This part ties four motors to the boards and battery of a small quadcopter. Measure from its centre and its flat underside, with x and y along the lines to the motors.

Motors stand 39 mm out on x and y. Each foot is 9.6 across, with three M1.4 threads on a 6.6 circle (one pointing outward) and three scallops of 3 mm radius centred 6.4 from its axis, midway between the threads. Under the foot hangs a shaft end with a 2.9 mm clip. A guard seat 12.6 across and 1.4 thick lies below each motor; the screws are 5 long and need 1.6 mm in the foot.

Boards above and cradle below share four M2 screws on a 25.5 square, its sides along x and y. The cradle's rails leave 1.5 mm under the plate.

Loads at each motor: 0.52 N lift, 3 mN m, and 11 N in the plane when the aircraft hits a wall. Little flex, little mass. We need 20,000 a year.

Stiffness for little mass points to glass-filled nylon, PA6-GF30, injection moulded. A gate in the middle lays the fibres along the arms.

The screws set the thickness: 5 - 1.4 - 1.6 = 2 mm. A plain arm 5 mm wide has only 3.3 mm⁴ against bending, so a rib 1.4 mm deep runs under each. It brings about 8.7 mm⁴ and just clears the cradle. The ribs meet in a ring, and run out before the guard's seats.

In a wall hit, up to 11 N acts across an arm 27.7 mm long. Over 10.5 mm³ at the 5.6 mm root that is 29 MPa.

Four ears carry the M2 holes, and four triangular cut-outs save mass. Each motor pad has a 3.4 mm hole for shaft end and clip. Three curved beads, 0.7 mm high, fit the foot's scallops with 0.08 mm play, so the motor is centred and turned right before its screws go in.

The part in CadQuery (millimetres):

```python
"""Base plate."""

import math
import cadquery as cq


def sin(degrees):
    return math.sin(math.radians(degrees))


def cos(degrees):
    return math.cos(math.radians(degrees))


def tan(degrees):
    return math.tan(math.radians(degrees))


def both_sides(half):
    """A closed outline from its right half."""
    return [*half, *((-x, y) for x, y in reversed(half))]


ARM = 39  # centre to motor: a 78 diagonal
STACK = 25.5  # whoop board pattern, M2
STACK_HOLE = 2.2
PLATE_T = 2
ARM_ROOT_W, ARM_TIP_W, ARM_ROOT_R = 5.6, 4.4, 1.3
EAR_R, EAR_FLANK = 2.4, 22  # the flank's angle to the board's edge
PAD_REACH, PAD_TIP, PAD_NOTCH, PAD_R, PAD_NOTCH_R = 7, 1.8, 1.5, 0.8, 1.1
CUTOUT_BASE, CUTOUT_APEX, CUTOUT_W, CUTOUT_R = 6.9, 3, 13, 0.55
MOTOR_PCD = 6.6
MOTOR_SCREW_HOLE = 1.6
CLIP_ROOM = 3.4  # under each shaft
KEEL_H, KEEL_W, KEEL_DRAFT, KEEL_RUN_OUT = 1.4, 1.6, 3, 5  # a rib under each arm
KEEL_RING, KEEL_RING_W = 9.4, 2.4  # the ribs meet in a ring round the cut-outs
SPRUE_D = 2  # what the cutter leaves of the sprue
NEST_W, NEST_H, NEST_ARC, NEST_PLAY, NEST_LEAD_IN = 1.2, 0.7, 44, 0.08, 0.3  # three beads on each pad centre and clock the motor's foot
HUB_R = 6.3
SCALLOP_D = 6
SCALLOP_AT = 6.4


def polar(radius, angle):
    return (radius * cos(angle), radius * sin(angle))


def turn_z(body, angle):
    return body.rotate((0, 0, 0), (0, 0, 1), angle)


def plate_blank():
    """Four arms along x and y, with an ear for the board stack between each two."""
    ear = STACK / 2
    flank = (ear + sin(90 - EAR_FLANK) * EAR_R, ear - cos(90 - EAR_FLANK) * EAR_R)
    root = (flank[0] - (flank[1] - ARM_ROOT_W / 2) * tan(EAR_FLANK), ARM_ROOT_W / 2)
    neck = (ARM - PAD_REACH, ARM_TIP_W / 2)
    tips = [(ARM - PAD_TIP, PAD_REACH), (ARM + PAD_TIP, PAD_REACH), (ARM + PAD_REACH, PAD_TIP)]
    notches = [(ARM, PAD_REACH - PAD_NOTCH), (ARM + PAD_REACH - PAD_NOTCH, 0)]
    half = [flank, root, neck, tips[0], notches[0], tips[1], tips[2]]
    quarter = [*((x, -y) for x, y in half), notches[1], *reversed(half)]

    def turned(point, angle):
        x, y = point
        return (x * cos(angle) - y * sin(angle), x * sin(angle) + y * cos(angle))

    plan = cq.Workplane("XY").moveTo(*quarter[0])
    ear_tip = (ear + cos(45) * EAR_R, ear + sin(45) * EAR_R)
    for turn in (0, 90, 180, 270):
        for point in quarter[1:]:
            plan = plan.lineTo(*turned(point, turn))
        plan = plan.threePointArc(turned(ear_tip, turn), turned(quarter[0], turn + 90))
    blank = plan.close().extrude(PLATE_T)

    # each kind of corner has its own distance from the centre
    for radius, corners in ((ARM_ROOT_R, [root]), (3, [neck]), (PAD_R, tips), (PAD_NOTCH_R, notches)):
        reaches = [math.hypot(*corner) for corner in corners]
        blank = (
            blank.edges("|Z")
            .filter(lambda e: any(abs(math.hypot(e.Center().x, e.Center().y) - r) < 1e-3 for r in reaches))
            .fillet(radius)
        )
    return blank


def plate_cutout():
    apex = (CUTOUT_APEX, 0)
    triangle = (
        cq.Sketch()
        .polygon([apex, (CUTOUT_BASE, -CUTOUT_W / 2), (CUTOUT_BASE, CUTOUT_W / 2), apex])
        .vertices()
        .fillet(CUTOUT_R)
    )
    return cq.Workplane("XY").placeSketch(triangle).extrude(PLATE_T)


def plate_keel():
    """The rib under the arm along +x; it runs out short of the guard's hub."""
    lean, end = KEEL_H * tan(KEEL_DRAFT), ARM - HUB_R - 0.4
    run_out = (
        cq.Workplane("XZ")
        .polyline([(end, 0), (end - KEEL_RUN_OUT, -KEEL_H), (end, -KEEL_H)])
        .close()
        .extrude(KEEL_W, both=True)
    )
    return (
        cq.Workplane("YZ")
        .workplane(offset=KEEL_RING)
        .polyline(both_sides([(KEEL_W / 2 - lean, -KEEL_H), (KEEL_W / 2, 0)]))
        .close()
        .extrude(end - KEEL_RING)
        .cut(run_out)
    )


def motor_nest():
    """A curved bead that lies in one scallop of the motor's foot, about that scallop's centre."""
    middle = (SCALLOP_D - NEST_W) / 2 - NEST_PLAY
    inner, outer = middle - NEST_W / 2, middle + NEST_W / 2
    start, end = 180 - NEST_ARC / 2, 180 + NEST_ARC / 2
    return (
        cq.Workplane("XY")
        .moveTo(*polar(outer, start))
        .threePointArc(polar(outer, 180), polar(outer, end))
        .tangentArcPoint(polar(inner, end), relative=False)
        .threePointArc(polar(inner, 180), polar(inner, start))
        .tangentArcPoint(polar(outer, start), relative=False)
        .close()
        .extrude(NEST_H)
        .faces(">Z")
        .edges()
        .chamfer(NEST_LEAD_IN)
    )


def make_base_plate():
    plate = plate_blank()
    stack_holes = cq.Workplane("XY").rarray(STACK, STACK, 2, 2).circle(STACK_HOLE / 2).extrude(PLATE_T)
    plate = plate.cut(stack_holes)

    cutout = plate_cutout()
    clip_room = cq.Workplane("XY", origin=(ARM, 0, 0)).circle(CLIP_ROOM / 2).extrude(PLATE_T)
    screw_holes = (
        cq.Workplane("XY", origin=(ARM, 0, 0))
        .polarArray(MOTOR_PCD / 2, 0, 360, 3)
        .circle(MOTOR_SCREW_HOLE / 2)
        .extrude(PLATE_T)
    )
    for turn in (0, 90, 180, 270):
        for tool in (cutout, clip_room, screw_holes):
            plate = plate.cut(turn_z(tool, turn))

    inner, outer, lean = KEEL_RING - KEEL_RING_W / 2, KEEL_RING + KEEL_RING_W / 2, KEEL_H * tan(KEEL_DRAFT)
    ring = (
        cq.Workplane("XZ")
        .polyline([(inner, 0), (inner + lean, -KEEL_H), (outer - lean, -KEEL_H), (outer, 0)])
        .close()
        .revolve(360, (0, 0, 0), (0, 1, 0))
    )
    plate = plate.union(turn_z(ring, 45))

    keel = plate_keel()
    nest = motor_nest().translate((SCALLOP_AT, 0, 0))
    for turn in (0, 90, 180, 270):
        plate = plate.union(turn_z(keel, turn))
        for angle in (60, 180, 300):
            plate = plate.union(turn_z(turn_z(nest, angle).translate((ARM, 0, PLATE_T)), turn))

    sprue = cq.Workplane("XY", origin=(0, 0, PLATE_T)).circle(SPRUE_D / 2).extrude(NEST_H)
    return plate.union(sprue)


result = make_base_plate()
```
